Damp fertiliser bridges over the outlet of our drone's hopper. A rotating stirrer in the neck must keep it moving and push it into the chute. Please design that stirrer; 1,500 a year.

The datum is the top of the cover that closes the neck's foot, on the shaft's axis. The chute opens in this cover to one side, from about 24 to 46 mm radius. A seal housing round the shaft, 21 mm across, rises to 17.8 mm, and a fixed pin within 27 mm radius rises to 8.8 mm. The shaft offers a shoulder at 18.8 mm, then 1.3 mm of 6 mm diameter with a flat 2.5 mm from the axis, then an M4 thread for a nut on a 9 mm washer. The neck is 109 mm inside, but two screw tips reach in to 50.8 mm from the axis at a height of 12.8 mm.

It turns at about 160 rpm. Torque is some 0.7 N m in work and 2.7 N m in a jam.

The shaft offers its seat above the seal housing, but the granules must be pushed low down. I use a flat bar at the shoulder with a paddle folded down near each end.

It is laser cut from 1.52 mm 304 stainless, which withstands fertiliser, and bent on a brake with an inside radius equal to the thickness. There is nothing to weld.

The bar is 90 mm long and 13 mm wide. The paddles cover 30 to 45 mm radius, over the chute and outside the fixed pin. They hang 15 mm down and pass 3.8 mm above the cover, so a granule is not crushed there. Their outer corners sweep at 46.3 mm and miss the screw tips by 4.5 mm.

If one paddle takes the whole jam, it sees 2.7 / 0.0375 = 72 N. At mid-height that gives about 95 MPa at the bend. A hole with two opposite flats keys the bar to the shaft, and the nut clamps it. Tightened to 1.2 N m, the nut clamps with about 1.5 kN, whose friction holds some 1.6 N m. On a shaft with one flat, the other 1.1 N m would press on half of it, 1.3 x 1.66 mm, with about 600 MPa, and 304 yields at about 210 MPa. So I ask the shaft's designer for two opposite flats in place of the one, each 2 mm from the axis, and the hole is cut to suit; it still passes over the M4 thread. Half of each flat, 1.3 x 2.24 mm, then bears about 170 MPa. The bar doesn't go on a shaft with the single flat.

CAD program (FreeCAD, mm):

```python
"""Stirrer. A bar whose two paddles sweep the granules across the cover into the chute. z = 0 is the bar's underside, 18.8 mm above the cover."""

import math

import FreeCAD as App
import Part
from FreeCAD import Vector

SMALL_BEARING = (6, 13, 5)
STIRRER_T = 1.52
STIRRER_R = 45
STIRRER_W = 13
PADDLE_W = 15
PADDLE_H = 15
PADDLE_Y = 8
SHAFT_FLAT = 2  # from the axis to each of the shaft's two flats


def flatted(d, flat, height):
    """A round with two opposite flats, which face +x and -x."""
    slab = Part.makeBox(2 * flat, 2 * d, height, Vector(-flat, -d, 0))
    return Part.makeCylinder(d / 2, height).common(slab)


t = STIRRER_T
x = STIRRER_R - PADDLE_W


def bend(r, angle):
    """The point at an angle from +y on the paddle's bend of radius r."""
    a = math.radians(angle)
    return Vector(x, PADDLE_Y + r * math.cos(a), -t + r * math.sin(a))


inner = Part.Arc(bend(t, 90), bend(t, 45), bend(t, 0)).toShape()
outer = Part.Arc(bend(2 * t, 0), bend(2 * t, 45), bend(2 * t, 90)).toShape()
leg = Part.makePolygon([
    bend(t, 0),
    Vector(x, PADDLE_Y + t, -PADDLE_H),
    Vector(x, PADDLE_Y + 2 * t, -PADDLE_H),
    bend(2 * t, 0),
])
root = Part.makePolygon([
    bend(2 * t, 90),
    Vector(x, 0, t),
    Vector(x, 0, 0),
    bend(t, 90),
])
profile = Part.Wire([inner] + leg.Edges + [outer] + root.Edges)
paddle = Part.Face(profile).extrude(Vector(PADDLE_W, 0, 0))

stirrer = Part.makeBox(2 * STIRRER_R, STIRRER_W, t, Vector(-STIRRER_R, -STIRRER_W / 2, 0))
stirrer = stirrer.cut(flatted(SMALL_BEARING[0] + 0.15, SHAFT_FLAT + 0.08, t))
opposite = paddle.rotated(Vector(0, 0, 0), Vector(0, 0, 1), 180)
stirrer = stirrer.multiFuse([paddle, opposite]).removeSplitter()

result = stirrer
Part.show(result)
```
